- Turns a robot's leg about an upright axis. Heights are from the underside of the pelvis plate.
- Bearings: 15 x 24 x 5 mm at 1 to 6 mm, and 10 x 19 x 5 mm at 18 to 23 mm.
- Driven 1:1 by a gear of module 1, 30 teeth, 20 degrees, 5 mm wide, at 30 mm centre distance. The gear room runs from 6 to 12 mm.
- Below, a hip yoke bears on the lower inner ring. Its pocket is 12.04 mm across flats, 15.4 mm in diameter, has 1.5 mm radii where these meet, and reaches from +1 to -2 mm.
- One M4 screw from above draws the yoke on.
- 2.5 N m of torque and 6 N m of tipping; little backlash.
- 20 a year.

The gear room is only 6 mm high, so a separate gear with a key or clamp has no place. I cut the gear on the shaft: C45, turned, milled, hobbed, then ground.

The gear sits from 6.5 to 11.5 mm, 0.5 mm clear of floor and roof. Below it a 17.5 mm shoulder meets the lower inner ring, and the M4 screw, through a 4.5 mm bore, clamps that ring between shoulder and yoke. The upper journal's shoulder stops 0.2 mm short of its ring, so the shaft floats there and the bearings don't fight.

The bearings' middles are 17 mm apart, so tipping puts 6 / 0.017 = 353 N on each. Above the gear the neck is 12 mm thick; even the full 6 N m gives only 36 MPa there.

Two flats, 12 mm across, pass the torque. Each flank is held to 0.01 mm, as is the pocket's, which leaves 0 to 0.08 mm of play between the flats. The shaft's four upright edges beside the flats have a 0.3 mm chamfer: sharp edges would foul the pocket's 1.5 mm radii by 0.02 mm at the tightest fit.

The model, in CadQuery:

```python
"""Yaw shaft. The yoke clamps the lower bearing against its shoulder; it floats in the upper one."""

import math
import cadquery as cq

CLEAR = {2: 2.4, 2.5: 2.9, 3: 3.4, 4: 4.5, 5: 5.5}  # ISO 273 medium
LEAD_IN = 0.3
YAW_BEARING = dict(bore=15, outer=24, width=5, flange=24, flange_t=0)
TOWER_BEARING = dict(bore=10, outer=19, width=5, flange=19, flange_t=0)
FLATS, FLATS_L = 12, 2.8
FLATS_CHAMFER = 0.3  # on the upright edges beside the flats, which clear the radii in the yoke's pocket
LOWER_T = 12
LIP = 1
TOWER_H = 12
YAW_FLOAT = 0.2
GEAR_FLOOR, TOWER_BEARING_Z = LIP + YAW_BEARING["width"], LOWER_T + TOWER_H - LIP - TOWER_BEARING["width"]
MODULE, TEETH, GEAR_W, BACKLASH = 1, 30, 5, 0.08
GEAR_Z = (GEAR_FLOOR + LOWER_T - GEAR_W) / 2
SHAFT_SHOULDER, SHAFT_NECK, SHAFT_TOP = 17.5, 12, TOWER_BEARING_Z + TOWER_BEARING["width"]


def turned(*profile):
    """A solid of revolution about z through the points (diameter, z)."""
    points = [(d / 2, z) for d, z in profile]
    return cq.Workplane("XZ").polyline(points).close().revolve(360, (0, 0, 0), (0, 1, 0))


def gear_outline(z):
    """Involute teeth, 20 degrees, with one tooth on +x."""
    pitch_r = MODULE * TEETH / 2
    base, root, tip = pitch_r * math.cos(math.radians(20)), pitch_r - 1.25 * MODULE, pitch_r + MODULE
    involute = lambda r: math.tan(math.acos(min(base / r, 1))) - math.acos(min(base / r, 1))
    half = lambda r: (math.pi * MODULE / 2 - BACKLASH) / (2 * pitch_r) + involute(pitch_r) - involute(r)
    at = lambda r, k, side: (r * math.cos(math.tau * k / TEETH + side * half(r)), r * math.sin(math.tau * k / TEETH + side * half(r)))
    outline = cq.Workplane("XY", origin=(0, 0, z)).moveTo(*at(root, 0, 1))
    for k in range(1, TEETH + 1):
        outline = (
            outline.lineTo(*at(root, k, -1))
            .threePointArc(at(pitch_r, k, -1), at(tip, k, -1))
            .lineTo(*at(tip, k, 1))
            .threePointArc(at(pitch_r, k, 1), at(root, k, 1))
        )
    return outline.close()


JOURNAL, TOWER_JOURNAL = YAW_BEARING["bore"] - 0.01, TOWER_BEARING["bore"] - 0.01
SHAFT_END, FLATS_END, NECK_END = LIP - FLATS_L, LIP + 0.2, TOWER_BEARING_Z - YAW_FLOAT
CHAMFER_TURN = math.acos(FLATS / JOURNAL) / 2  # a chamfer leans halfway from its flat to the journal
CHAMFERS = JOURNAL * math.cos(CHAMFER_TURN) - 2 * FLATS_CHAMFER * math.sin(CHAMFER_TURN)  # across two opposite ones

shaft = turned(
    (0, SHAFT_END), (JOURNAL - 2 * LEAD_IN, SHAFT_END), (JOURNAL, SHAFT_END + LEAD_IN), (JOURNAL, GEAR_FLOOR),
    (SHAFT_SHOULDER, GEAR_FLOOR), (SHAFT_SHOULDER, GEAR_Z), (SHAFT_NECK, GEAR_Z), (SHAFT_NECK, NECK_END),
    (TOWER_JOURNAL, NECK_END), (TOWER_JOURNAL, SHAFT_TOP - LEAD_IN), (TOWER_JOURNAL - 2 * LEAD_IN, SHAFT_TOP), (0, SHAFT_TOP),
)
shaft = shaft.union(gear_outline(GEAR_Z).extrude(GEAR_W))
for across, turn in ((FLATS, 0), (CHAMFERS, CHAMFER_TURN), (CHAMFERS, -CHAMFER_TURN)):
    sides = (
        cq.Workplane("XY", origin=(0, 0, FLATS_END))
        .rarray(1, across + 4, 1, 2)
        .rect(JOURNAL, 4)
        .extrude(-10)
        .rotate((0, 0, 0), (0, 0, 1), math.degrees(turn))
    )
    shaft = shaft.cut(sides)
shaft = shaft.faces(">Z").workplane(origin=(0, 0, SHAFT_TOP)).hole(CLEAR[4])

result = shaft
```
